Inside a battery box on a driverless vehicle, the main isolator switch must stay in place when the lid is taken off, 40 boxes a year. The box is 268 mm wide inside, between a 6 mm steel back and a 3 mm outer wall, and both end 500 mm above the floor. The switch's axis is 142 mm from the back and 641 mm above the floor. Its body is 48 mm in diameter and 50 mm deep behind the mounting face, with two M4 screws 64 mm apart, level with the axis. The lid's underside is at 698 mm, and a hand may push the knob with 200 N.

The switch sits 141 mm above the walls that can hold it, so it needs a post with a wide foot. One flat inverted T does both, laser-cut from 6.35 mm S235 and welded in.

The foot is 70 high and spans the full inside width, so it is welded to back and outer wall. The post is 100 wide and ends at 688, 10 below the lid. A push of 200 N acts 151 above the foot: 30 N m, or 45 MPa, and with the twist of the foot the switch gives way by about 1 mm.

The thickness also lets the two M4 screws be tapped straight into the plate. Thinner sheet would need nuts behind, where the battery cables leave little room for fingers. A 50 mm hole passes the switch's body with 1 mm all round.

The part in CadQuery (millimetres):

```python
"""Isolator bracket. x runs across the vehicle from its middle, with the inner face of the box's back at -304.35; y is the height above the floor; the switch seats on the face at z = 6.35."""

import math
import cadquery as cq

SKIN = 2.28
SHEET_3 = 3.04
PLATE_6 = 6.35


def polar(radius, angle, centre=(0, 0)):
    return centre[0] + radius * math.cos(math.radians(angle)), centre[1] + radius * math.sin(math.radians(angle))


def bolt_circle(across, count, start=0, centre=(0, 0)):
    return [polar(across / 2, start + 360 * k / count, centre) for k in range(count)]


def middle(area):
    return (area[0] + area[1]) / 2, (area[2] + area[3]) / 2


FRAME_OUT = 298
CABINET_OUT = 578
CABINET_WALL = CABINET_OUT - SKIN  # a screwed-on door covers the wall, flush with the lid
ISOLATOR_AT = (-446, 641)
ISOLATOR_PITCH = 64
ISOLATOR_BODY = 48
BRACKET_Z = (420, 490, 688)
BRACKET_W = 100
ISOLATOR_HOLES = bolt_circle(ISOLATOR_PITCH, 2, 0, ISOLATOR_AT)


def panel(area):
    return cq.Workplane("XY").center(*middle(area)).rect(area[1] - area[0], area[3] - area[2])


bracket = (
    panel((SHEET_3 - CABINET_WALL, -FRAME_OUT - PLATE_6, *BRACKET_Z[:2])).extrude(PLATE_6)
    .union(
        panel((ISOLATOR_AT[0] - BRACKET_W / 2, ISOLATOR_AT[0] + BRACKET_W / 2, *BRACKET_Z[::2])).extrude(PLATE_6)
    )
    .edges("|Z and >Y").fillet(10)
    .copyWorkplane(cq.Workplane("XY", origin=(0, 0, PLATE_6)))
    .pushPoints([ISOLATOR_AT]).hole(ISOLATOR_BODY + 2)
    .pushPoints(ISOLATOR_HOLES).hole(4)
)

result = bracket
```
